Behind a robot's elbow, this piece closes a greased gear room and carries what lies behind it. Coordinates are across and up, in mm, from the forearm's axis.

On the housing: M6 threads at (56, −63), (56, 81), (−84, −63), (−88, 83), (−36, −71); 6 mm dowels at (38, 85), (−86, −43). On the forearm's axis runs a 27 mm shaft with a 27 × 37 × 7 lip seal, fitted from behind. A motor at (8.0, 45.3), 50 mm spigot and four M4 screws at 45° on a 70 mm circle, reaches through to a module 1 gear on the axis; its peak torque is 3.2 N m at 23 mm radius. Five posts with 14 mm spigots and M8 screws stand at (51, −31), (51, 1), (51, 57), (14, −35), (0, −61). They carry two small motors, whose heat should drain into the housing. Cables pass in a 24 mm duct at (−82, 13). At the housing's face the hood leaves −101 to 73 across and −79 to 99 up; it narrows rearward, and 14 mm behind that face it leaves −100.8 to 72.6 and −78.8 to 98.5. Its inside corners have a 20 mm radius throughout. 300 a year.

Gear mesh decides this piece: the motor's bore must sit true to the forearm's axis. So it is a plate of 6061-T6 with the motor's bore and the dowel holes made in one set-up, and the dowels place it on the housing. One dowel hole is a 6 mm fit. The other is 6.2 mm and only stops rotation, so small errors in dowel spacing don't jam it. Aluminium also leads the motors' heat from the posts into the housing.

The plate is 14 mm thick. That takes the 7 mm seal in a 37 mm seat and leaves a 7 mm ledge with a 30 mm hole in front of it. The posts get 14 mm seats, 3 mm deep, and M8 threads in the rest. The gear pushes with only 3.2 / 0.023 = 139 N, so strength isn't the limit.

Outside it measures 172 × 176 mm with 19 mm corners, 1 mm inside the hood at the front. The hood narrows, so at the plate's back 0.5 mm is left at the top and 0.6 to 0.8 mm on the other sides. The tightest spot is the corner by (72, 98), with 0.3 mm. The motor has a 50 mm through bore and four M4 threads, the duct a plain 24 mm hole.

The part in CadQuery (millimetres):

```python
"""Gear plate. x runs backward, y to the right as seen from behind, and z up.

The forearm's axis lies at y = 0, z = 115, and the housing's face at x = 50.
"""

import math
import cadquery as cq


def polar(radius, angle, centre=(0, 0)):
    return (centre[0] + radius * math.cos(math.radians(angle)), centre[1] + radius * math.sin(math.radians(angle)))


def circle_of(count, diameter, first=0, centre=(0, 0)):
    return [polar(diameter / 2, first + 360 * k / count, centre) for k in range(count)]


ELBOW_OFFSET = 115  # the forearm's axis above the elbow's, where z = 0
CLEAR = {6: 6.6}
WHEEL_4, PINION_4 = {"module": 1, "teeth": 46}, {"module": 1, "teeth": 46}


def centres(*train):
    return sum((a["teeth"] + b["teeth"]) * a["module"] / 2 for a, b in zip(train, train[1:]))


MOTOR = {4: {"spigot": 50, "circle": 70, "screw": 4}}
ELBOW_Y = (-104, 76)
ELBOW_Z = (32, 218)
AXIS_4 = (0, ELBOW_OFFSET)
MOTOR_ANGLE = {4: 80}
MOTOR_AT = {4: polar(centres(WHEEL_4, PINION_4), MOTOR_ANGLE[4], AXIS_4)}
GEAR_PLATE = (50, 64)
PLATE_SCREWS, PLATE_DOWELS = [(56, 52), (56, 196), (-84, 52), (-88, 198), (-36, 44)], [(38, 200), (-86, 72)]
BELT_POSTS, POST_SPIGOT = [(51, 84), (51, 116), (51, 172), (14, 80), (0, 54)], 14  # the posts also lead the heat of the two small motors toward the housing
DUCT_AT, DUCT = (-82, 128), 24

us = (ELBOW_Y[0] + 4, ELBOW_Y[1] - 4)
vs = (ELBOW_Z[0] + 5, ELBOW_Z[1] - 5)

block = (
    cq.Workplane("YZ", origin=(GEAR_PLATE[0], 0, 0))
    .center(sum(us) / 2, sum(vs) / 2)
    .rect(us[1] - us[0], vs[1] - vs[0])
    .extrude(GEAR_PLATE[1] - GEAR_PLATE[0])
    .edges("|X")
    .fillet(19)
)

# round seats, with a chamfer at each mouth
piece = (
    block.copyWorkplane(cq.Workplane("YZ", origin=(GEAR_PLATE[1], 0, 0)))
    .pushPoints([AXIS_4])
    .cboreHole(30, 37, 7)
    .pushPoints(BELT_POSTS)
    .cboreHole(8, POST_SPIGOT, 3)
    .faces(">X")
    .edges("%CIRCLE")
    .filter(lambda e: e.radius() < 18.75)
    .chamfer(0.5)
)

# The first dowel locates; the second only clocks, with play for the scatter of their distance.
result = (
    piece.copyWorkplane(cq.Workplane("YZ", origin=(GEAR_PLATE[1], 0, 0)))
    .pushPoints([MOTOR_AT[4]])
    .hole(MOTOR[4]["spigot"])
    .pushPoints([DUCT_AT])
    .hole(DUCT)
    .pushPoints(PLATE_SCREWS)
    .hole(CLEAR[6])
    .pushPoints(PLATE_DOWELS[:1])
    .hole(6)
    .pushPoints(PLATE_DOWELS[1:])
    .hole(6 + 0.2)
    .pushPoints(circle_of(4, MOTOR[4]["circle"], 45, MOTOR_AT[4]))
    .hole(MOTOR[4]["screw"])
)
```
